We need the line-side contact of a plug-in surge element. It enters a sprung clip in the base and carries the surge up to a disconnecting strip.

Datum: the plug's middle and underside, z up, mm.

- Clip: centred on x = 11.4, y = -1, and 7.5 wide. Two legs grip a 1 thick contact at z = -3.9 with 18 N each, friction 0.3. The clip's base is at z = -10.3. The way in is a hole 8.2 x 2.
- Carrier: a plastic sole surrounds the contact from z = -0.9 to 4.3. Above that, a plastic wall backs it at y = -0.5.
- Strip: 12 wide, soldered on the face y = -1.5 between z = 21 and 33, over at least 40 mm².
- Above the sole, keep between x = 11.2 and 16; a shutter moves beside it.

The surge is 30 kA, 8/20 µs, about 12,600 A²s. Air reaches 80 °C. Make 180,000 a year.

Clip, wall and strip all suit one flat plane, so the blade is a single blank of 1 mm hard-rolled copper, 41 mm long. It is tinned for contact and solder, and the carrier is then moulded round it.

The tongue is 7 mm wide and reaches z = -8, 4.1 mm past the clip's grip and 2.3 mm short of its base. Its corners are cut by 1 mm to find the hole.

Above the sole the blade narrows to a 3.5 mm post, from x = 11.4 to 14.9, which leaves the shutter its room. The post ends level with the strip's top edge and offers 3.5 x 12 = 42 mm² for solder. In its 3.5 mm², at 80 °C, a surge causes a rise of 2.1e-8 x 12,600 / (3.45e6 x (3.5e-6)²), about 6 K.

Plugging in or out puts 2 x 18 x 0.3 = 11 N on the blade. The step at z = 3.3 bears upward on plastic. A 1.5 mm hole at z = 1 fills with plastic and holds against the pull.

The model, in CadQuery:

```python
"""Blade. The line blade: a tongue, a hole that anchors it in the carrier, and a post for the strip."""

import cadquery as cq

PLAY = 0.1
KERB_H = 3.1
WEB_Y = 0.5  # half of the carrier's wall; a blade lies on each side of it
BLADE_X, BLADE_W, BLADE_T, BLADE_L, BLADE_TIP = 11.4, 7, 1, 8, 1
CARRIER_H = 39.8
RIM = 1
HOLLOW_H = KERB_H + PLAY
TRAY_Z = (HOLLOW_H + RIM + 0.1, CARRIER_H - RIM)
LUG_Z = 27
STRIP_W = 12
POST_X = (BLADE_X, BLADE_X + BLADE_W / 2)
POST_H = LUG_Z + STRIP_W / 2
ANCHOR_D = 1.5
SHOULDER, ANCHOR = TRAY_Z[0] - RIM, (BLADE_X, 1)
BLADE = [(BLADE_X - BLADE_W / 2, SHOULDER), (BLADE_X - BLADE_W / 2, BLADE_TIP - BLADE_L), (BLADE_X - BLADE_W / 2 + BLADE_TIP, -BLADE_L), (POST_X[1] - BLADE_TIP, -BLADE_L),
         (POST_X[1], BLADE_TIP - BLADE_L), (POST_X[1], POST_H), (POST_X[0], POST_H), (POST_X[0], SHOULDER)]


def at_y(y):
    """The x-z plane at y; it extrudes toward -y."""
    return cq.Workplane("XZ", origin=(0, y, 0))


blade = (
    at_y(-WEB_Y)
    .polyline(BLADE).close()
    .moveTo(*ANCHOR).circle(ANCHOR_D / 2)
    .extrude(BLADE_T)
)

result = blade
```
